The doors of our dry cabinet turn on 6 mm steel pins that spring into the horizontal bars above and below them. These bars are folded from 1.2 mm DC01, too thin to carry a pin alone. Please design the bearing that goes inside the bar.

The bar's wall has an 8 mm hole on the pin's axis, 7.2 mm behind the bar's front face and 8.2 mm from its end. Measured from the wall's outer face, the lower pin enters 9.2 mm and the upper one 7.4 mm. On the lower bearing a 12 mm nylon washer lies on that outer face and carries the door, so nothing may stand proud.

Inside the bar there is 6 mm from the axis to the front skin and 7 mm to the end wall. The slimmest bar is 40 mm high and holds a bearing at each edge.

A door weighs 6 kg and pushes each pin sideways with about 34 N (59 × 292 / 500). Volume is 3,000 a year. The bars are welded and powder coated.

In the bare wall, the pin would press on 1.2 mm of sheet: 34 / (6 × 1.2) = 4.7 MPa, on an edge that wears. A bush 10 mm long takes the whole of either pin's reach. Even at the upper pin the pressure falls to 34 / (6 × 7.4) = 0.8 MPa.

It is turned from S235 bar, which can be welded into the bar's corner and coated with the shell. One chucking keeps the bore true to the spigot, and the spigot is what places the hinge axis.

The spigot is 7.9 mm in diameter for the 8 mm hole and 1.2 mm long, so it ends flush under the washer. The shoulder behind it stops against the inside of the wall.

The body is 11.6 mm in diameter, leaving 0.2 mm to the front skin. The bend there has an inside radius of 1.2 mm, and a 0.7 mm chamfer would leave the shoulder's edge only 0.9 mm from the skin, where it rides up the bend by 0.04 mm. The chamfer is therefore 1 mm, which puts that edge 1.2 mm from the skin, where the bend ends and the wall is flat. The 6.2 mm bore gives the pin 0.2 mm of play to spring in and turn. Powder coat, about 0.07 mm on each side, would leave only 0.06 mm of it, so the bore is plugged while the bar is coated, and greased afterwards.

CAD program (CadQuery, mm):

```python
"""Hinge bush."""

import cadquery as cq

SKIN = 1.2
BUSH_D = 11.6
BUSH_L = 10
BUSH_BORE = 6.2
SPIGOT_D = 7.9

spigot = cq.Workplane("XY").circle(SPIGOT_D / 2).extrude(SKIN)

result = (
    cq.Workplane("XY", origin=(0, 0, SKIN))
    .circle(BUSH_D / 2)
    .extrude(BUSH_L - SKIN)
    .faces("<Z")
    .edges()
    .chamfer(1)  # clears the bar's bend
    .union(spigot)
    .faces(">Z")
    .workplane()
    .hole(BUSH_BORE)
)
```
